- Closes the wire channel under each of a folding drone's four arms; one shape must serve all four. 400,000 a year.
- Datum: hinge pin axis, x toward the motor, z = 0 at the underside of the arm's neck.
- Arm's underside: z = 0 to x = 16, sloping to -2.4 at x = 19.4, then level.
- Channel: 3.5 wide and 2.8 deep up to x = 17.5, then 7.0 wide to x = 63 on the front arms and 66 on the rear, where it opens into the hollow under the motor, which has no lid. Five leads lie in it. The pin is 5.5 in diameter.
- Bosses in the arm at x = 26, 33.5 and 55, ending at z = -0.2, cored for 1.4 thread-forming screws (head 2.7 x 1.16).
- A lamp lens rests on the cover's inside at x = 44.25: tray 15.6 x 6.2, with an 11 x 3 window that stands 1.0 down from it.
- The neck turns on a flat seat with 0.02 clearance, so nothing may stand below it.
- On two arms the cover goes on last, tucked in at a slant past a cheek that ends 7.1 from the pin.

This is a thin lid that follows a stepped underside, so I mould it in ABS, 1.0 thick, and 0.9 round the screw heads. It takes no bending load; the arm does that.

It has two widths. From x = 17.9 to 60.4 it is 6.65 wide, in the 7.0 channel. Toward the hinge it narrows to a 3.3 tongue that ends at x = 3.2, 0.45 short of the pin. In the neck it leaves 1.8 of the 2.8 depth for the leads. The tongue has no screw: the seat or cheek under the neck holds it up, and it lies flush with the neck so that the arm can turn.

It does not close the whole channel: it stops 2.6 short of the end on the front arms and 5.6 on the rear, and the leads lie bare there. A cover long enough for the rear arms would strike the foot under their motor as it is tucked in, so a strip of tape, 9 wide, must close the rest, from x = 57 to the hollow.

The three screws sit in cups 4.9 across. Their heads go 1.2 deep, so they end just inside the surface, with 1.0 of plastic under each. The lamp window is 11.16 x 3.16, and the lens fills it flush. The part is symmetrical about its length, so it fits left and right arms alike.

CAD program (build123d, mm):

```python
"""Arm cover."""

import math
from functools import cache
from build123d import *

WALL = 1.2
THIN = 1.0                          # the cover's wall
DRAFT = 1
FINE_DRAFT = 0.6                    # ribs, bosses and slides
PLAY = 0.2
CLEAR_D = 1.6
WELL_D = 3.1
CUP_D = 5.1                         # a boss round a sunk screw head
ARM_W = 9.4
ARM_BOTTOM = -2.4
ARM_RAMP = (16, 19.4)               # where the underside drops from the neck to the beam
NECK_END, NECK_CHANNEL = 17.5, (3.5, 2.8)              # the arm's channel: where its narrow part ends; its width and depth. 14 N on the motor give the arm 27 MPa here and 29 round the pin, 0.7 of yield
COVER_START, COVER_END, COVER_SCREWS = 3.2, 60.4, (26, 33.5, 55)
LAMP_X = 44.25
LAMP_WINDOW = (11, 3)


def tan(degrees):
    return math.tan(math.radians(degrees))


def rect(x0, x1, y0, y1, r=0):
    return [(x0, y0, r), (x1, y0, r), (x1, y1, r), (x0, y1, r)]


def centred(w, h, r=0, at=(0, 0)):
    return rect(at[0] - w / 2, at[0] + w / 2, at[1] - h / 2, at[1] + h / 2, r)


def outline(points, z=0, inset=0):
    """A closed wire at height z through corners (x, y, radius), listed anticlockwise, drawn in by inset."""
    corners, arcs = [Vector(p[0], p[1], z) for p in points], []
    for k, corner in enumerate(corners):
        a, b = (corner - corners[k - 1]).normalized(), (corners[(k + 1) % len(corners)] - corner).normalized()
        inward = Vector(-a.Y - b.Y, a.X + b.X) / (1 + a.dot(b))
        corner, turn = corner + inward * inset, math.atan2(a.cross(b).Z, a.dot(b))
        if len(points[k]) > 2 and points[k][2]:
            way = math.copysign(1, turn)
            r = max(points[k][2] - way * inset, 0.3)
            run = r * math.tan(abs(turn) / 2)
            arcs.append((corner - a * run, corner + (inward - inward.normalized()) * (way * r), corner + b * run))
        else:
            arcs.append((corner,))
    edges = []
    for arc, following in zip(arcs, arcs[1:] + arcs[:1]):
        edges += [Edge.make_three_point_arc(*arc)] if len(arc) == 3 else []
        edges.append(Edge.make_line(arc[-1], following[0]))
    return Wire(edges)


def stepped(points, levels):
    """A body through one outline at several levels (z, inset)."""
    return Solid.make_loft([outline(points, z, inset) for z, inset in levels], ruled=True)


def drafted(points, z0, z1, angle=DRAFT, inset=0):
    """An outline drawn from z0 to z1, narrowing by its draft."""
    if not angle:
        return Solid.extrude(Face(outline(points, z0, inset)), (0, 0, z1 - z0))
    return stepped(points, [(z0, inset), (z1, inset + abs(z1 - z0) * tan(angle))])


def post(at, d, z0, z1, angle=FINE_DRAFT):
    """A boss, pin or cored hole, of diameter d at z1, that widens toward z0."""
    h = abs(z1 - z0)
    base = Plane((*at, z0), x_dir=(1, 0, 0), z_dir=(0, 0, z1 - z0))
    return Solid.make_cone(d / 2 + h * tan(angle), d / 2, h, base) if angle else Solid.make_cylinder(d / 2, h, base)


def along(points, y0, y1, angle=0, inset=0):
    """An outline in x and z, drawn along y."""
    return Plane.XZ * drafted(points, -y0, -y1, angle, inset)


def underside(x0, x1, lift, drop):
    """A band in x and z that follows the arm's underside, from lift above it to drop below it."""
    line = [(x0, 0), (ARM_RAMP[0], 0), (ARM_RAMP[1], ARM_BOTTOM), (x1, ARM_BOTTOM)]
    return [(x - 0.3 * drop * (0 < k < 3), z - drop) for k, (x, z) in enumerate(line)] + [(x + 0.3 * lift * (0 < k < 3), z + lift) for k, (x, z) in reversed(list(enumerate(line)))]


@cache
def make_arm_cover():
    w = ARM_W - 2 * WALL - 0.35
    with BuildPart() as cover:
        with BuildSketch(Plane.XY.offset(ARM_BOTTOM - 1)), Locations((COVER_END, 0)):
            Rectangle(COVER_END - NECK_END - 2 * PLAY, w, align=(Align.MAX, Align.CENTER))
            Rectangle(COVER_END - COVER_START, NECK_CHANNEL[0] - PLAY, align=(Align.MAX, Align.CENTER))
        extrude(amount=6)
        add(along(underside(-10, COVER_END + 5, THIN, 0), -10, 10), mode=Mode.INTERSECT)
        add([post((x, 0), CUP_D - 0.2, ARM_BOTTOM + 0.5, ARM_BOTTOM + 2.2) for x in COVER_SCREWS])
        for x in COVER_SCREWS:
            add([post((x, 0), WELL_D, ARM_BOTTOM - 1, ARM_BOTTOM + 1.2), post((x, 0), CLEAR_D, ARM_BOTTOM, 1, 0)], mode=Mode.SUBTRACT)
        add(drafted(centred(*LAMP_WINDOW, 1.2, (LAMP_X, 0)), ARM_BOTTOM - 1, 0, 0, -0.08), mode=Mode.SUBTRACT)
    return cover.part


result = make_arm_cover()
```
